- Brings the heater's current (22 A, 240 V) from the harness plug to a moving contact blade in a motor's switch. One per motor, 1,500,000 a year.
- Datum: the plug shroud's floor, and the blade's centre line. "Up" is toward the plug.
- Plug: standard 6.35 x 0.8 mm tab with detent, 8 mm long, centred 2.7 mm from the centre line toward the cover.
- Plastic case: a slot from 3 mm below the floor, where the wall ends, to 0.5 mm above. It is 0.74 mm wide at the case's bottom and widens with the mould's draft, 1° a side, to 1.25 mm at the cover. The case's bottom is 7.5 mm from the centre line, the cover 7 mm on the other side. Each has a pocket 1 mm deep, centred 1.5 mm below the floor. The case's is 3 mm wide and measures 0.74 mm across the sheet; the cover's narrows from 3.21 x 1.08 mm at its mouth to 2.87 x 0.74 mm at 0.8 mm depth.
- Blade: 10 mm wide; its top is 21.5 mm below the floor and its root runs 6.8 mm further down. Two 1.6 mm rivets, 4.8 mm apart, 4.4 mm below its top.
- The plug's push and pull and the blade's spring force must not shift or rock it.

Tab, anchor and blade mount all lie in one plane, so this is a flat blank of 0.8 mm C260 brass from a progressive die, with no bends to hold in tolerance. The tab's standard fixes the thickness.

At the case's bottom the slot is 0.06 mm narrower than the sheet, but its draft frees the sheet from 1.7 mm up. The case's pocket is as narrow, and the cover's narrows to the same at the tongue's tip, so the terminal sits tight at both ends and the blade can't rock it. Plugging forces go into two tongues, 2.8 mm wide, that enter the pockets in case and cover; the cover traps them when it closes.

Below the floor a stem as wide as the blade, 10 mm, runs down 28.3 mm and ends level with the blade's root, which it backs fully. Two 1.7 mm holes take the rivets. Across them 5.3 mm² of brass remains, so 22 A gives 4.2 A/mm². The tightest place is the tab at its 1.7 mm detent hole, at 5.9 A/mm². The tab's corners are rounded by 1 mm to enter the plug.

The model, in OpenSCAD:

```openscad
// Terminal 1.

$fn = 96;

PAD_Z = 54;
SHROUD_Y = 71;
CASE_RIM = 70.5;
FLOOR_Z = PAD_Z + 2;
// 1/4 inch quick-connect tab, IEC 61210
TAB_T = 0.8;
TAB_W = 6.35;
TAB_L = 8;
TAB_Z = 66.2;
TAB_R = 1;
// its detent hole
DETENT_D = 1.7;
DETENT_DROP = 4.5;
// the tongues that anchor it
TONGUE_W = 2.8;
TONGUE_DROP = 1.5;
COVER_PLAY = 0.2;
BLADE_W = 10;
BLADE_Z = 63.5;
ROOT_L = 6.8;
RIVET_D = 1.6;
RIVET_DROP = 4.4;
RIVETS = [-2.4, 2.4];
HEATER_Y = 49.5;

// A rectangle between two values of x and two of y.
module span(x, y) {
    translate([x[0], y[0]])
        square([x[1] - x[0], y[1] - y[0]]);
}

// A terminal's flat part, about the shroud's floor and the blades' middle; stem: how far down it reaches.
module terminal_shape(stem) {
    floor_z = FLOOR_Z - BLADE_Z;
    rim = CASE_RIM - COVER_PLAY - BLADE_Z;
    z = TAB_Z - BLADE_Z;

    difference() {
        union() {
            // body
            span([floor_z, rim], [-4, 0]);
            // tongues
            span([floor_z - 1, rim + 1],
                 [-TONGUE_DROP - TONGUE_W / 2, TONGUE_W / 2 - TONGUE_DROP]);
            // tab
            hull() {
                span([z - TAB_W / 2, z + TAB_W / 2], [0, TAB_L - TAB_R]);
                for (side = [-1, 1])
                    translate([z + side * (TAB_W / 2 - TAB_R), TAB_L - TAB_R])
                        circle(r = TAB_R);
            }
            // blade
            span([-BLADE_W / 2, BLADE_W / 2], [-stem, -1]);
        }
        // detent
        translate([z, TAB_L - DETENT_DROP])
            circle(d = DETENT_D);
    }
}

module rivet_holes(y) {
    for (z = RIVETS)
        translate([z, y - RIVET_DROP])
            circle(r = RIVET_D / 2 + 0.05);
}

module terminal() {
    rotate([0, -90, 0])
        linear_extrude(height = TAB_T, center = true)
            difference() {
                terminal_shape(SHROUD_Y - HEATER_Y + ROOT_L);
                rivet_holes(HEATER_Y - SHROUD_Y);
            }
}

terminal();
```
